Design the arm that joins a quadcopter's body to a motor pod. All positions are distances from the aircraft's centre.

Both ends lie in split clamps with 16 mm bores. The body's clamp grips out to 96 mm and has an inner shoulder at 68 mm. The pod's clamp starts at 192 mm and has its shoulder at 228 mm. Each clamp has keys above and below, 4.04 mm wide, which reach in to 6.2 mm from the axis. They are 15.7 mm long at the body, centred at 79 mm, and 23.7 mm long in the pod, centred at 212 mm. The keys set the motor upright, so all four must agree.

A plug measuring 11 mm over its corners is drawn through. The foot, at 294 mm and 257 mm below the axis, may be pushed up with 47 N and sideways with 25 N. Four per aircraft, 400 a year.

Bending and twist together call for a closed round section, and drawn 6061-T6 tube needs only sawing to length and four milled slots. At 159 mm it has 0.5 mm of play at each shoulder, so the keys alone place it.

The wall is 1 mm. Where the root slot ends, 87 mm from the centre, the foot's loads give up to 47 x 0.207 + 25 x 0.257 = 16.2 N m. With both slots cut away, the section modulus is about 114 mm³, so the stress stays below 142 MPa, against 240. The bore is 14 mm, and the 12.4 mm left between the keys passes the plug.

The slots are 4 mm wide, which makes the keys a 0.04 mm press and leaves no free rotation. They are 16 and 24 mm long, 0.3 mm more than the keys. An end mill goes through both walls in one set-up, so that all four slots lie in one plane and the motor stands upright.

The model, in build123d:

```python
"""Arm tube, along z from its inner end, which lies 68.5 mm from the aircraft's centre; x is vertical in the aircraft."""

from build123d import *

MOTOR_R = 250
ARM_D = 16
TUBE_WALL = 1
ARM_FROM = 68.5
ARM_L = 159
ROOT_R = 89
KEY_W = 4
ROOT_KEY, POD_KEY = (-10, 16), (-38, 24)  # the slots: middle, counted outward from ROOT_R and from MOTOR_R, and length
CUT = Mode.SUBTRACT
ARM_SLOTS = [(r + x - ARM_FROM, length) for r, (x, length) in ((ROOT_R, ROOT_KEY), (MOTOR_R, POD_KEY))]


def tube(d, length):
    with BuildPart() as part:
        with BuildSketch():
            Circle(d / 2)
            Circle(d / 2 - TUBE_WALL, mode=CUT)
        extrude(amount=length)
    return part.part


with BuildPart() as part:
    add(tube(ARM_D, ARM_L))
    with BuildSketch(Plane.YZ):
        for z, length in ARM_SLOTS:
            with Locations((0, z)):
                SlotOverall(length, KEY_W, rotation=90)
    extrude(amount=ARM_D, both=True, mode=CUT)

result = part.part
```
